Design the plate that fixes a robot's column to the steel deck of its base. The column is a 200 mm square steel tube with 6 mm walls, standing at the centre. The deck has eight M12 threads, at the corners and mid-sides of a 242 mm square, and a round cable well of 150 mm diameter in the middle that must stay open. The arm's shoulder drive, 1.31 m above the deck, gives up to 841 N m. With the side force that goes with it, the column brings down a tilting moment of up to about 2150 N m in any direction, and 802 N m of twist. The column is earthed through this joint, so plate and deck meet on bare faces. The place is dry and indoors, and the cell is built 120 times a year.

The plate spreads the column's moment to eight screws and must leave room to weld and to tighten. It is cut by laser from 15 mm S235, the column's own steel, then drilled, tumbled and welded to the tube before coating, which leaves its underside bare for the earth bond.

At 280 mm square it keeps about 12 mm of metal outside each hole. The screws stand 21 mm from the tube's face. With an 18 mm head, 12 mm remain for the weld and the key.

When the shoulder's 841 N m brakes a mass that swings 0.845 m out, at the elbow, the side force is about 1.0 kN. Over the 1.31 m down to the deck it adds 1.3 kN m, which makes the 2150 N m. Tilting over one edge, the worst screw sees about 2.3 kN, which is little for an M12. The thickness keeps the plate from flexing between weld and screws, which would show as sway at the tool.

The central hole repeats the deck's 150 mm well. It lies inside the tube's 188 mm, so the weld has full plate under it all round. The corners are rounded to 6 mm.

The part in FreeCAD (millimetres):

```python
"""Column foot."""

import FreeCAD as App
import Part
from FreeCAD import Vector

CLEARANCE = {2.5: 2.9, 3: 3.4, 4: 4.5, 5: 5.5, 6: 6.6, 8: 9, 10: 11, 12: 13.5}  # ISO 273, medium
COLUMN_FOOT = 280
COLUMN_FOOT_T = 15
COLUMN_SCREWS = [(x, y) for x in (-121, 0, 121) for y in (-121, 0, 121) if x or y]
CABLE_WELL = 150

plate = Part.makeBox(COLUMN_FOOT, COLUMN_FOOT, COLUMN_FOOT_T, Vector(-COLUMN_FOOT / 2, -COLUMN_FOOT / 2, 0))
corners = [e for e in plate.Edges if e.BoundBox.ZLength > COLUMN_FOOT_T / 2]
plate = plate.makeFillet(6, corners)

well = Part.makeCylinder(CABLE_WELL / 2, COLUMN_FOOT_T)
holes = [Part.makeCylinder(CLEARANCE[12] / 2, COLUMN_FOOT_T, Vector(x, y, 0)) for x, y in COLUMN_SCREWS]
plate = plate.cut([well] + holes)

result = plate
Part.show(result)
```
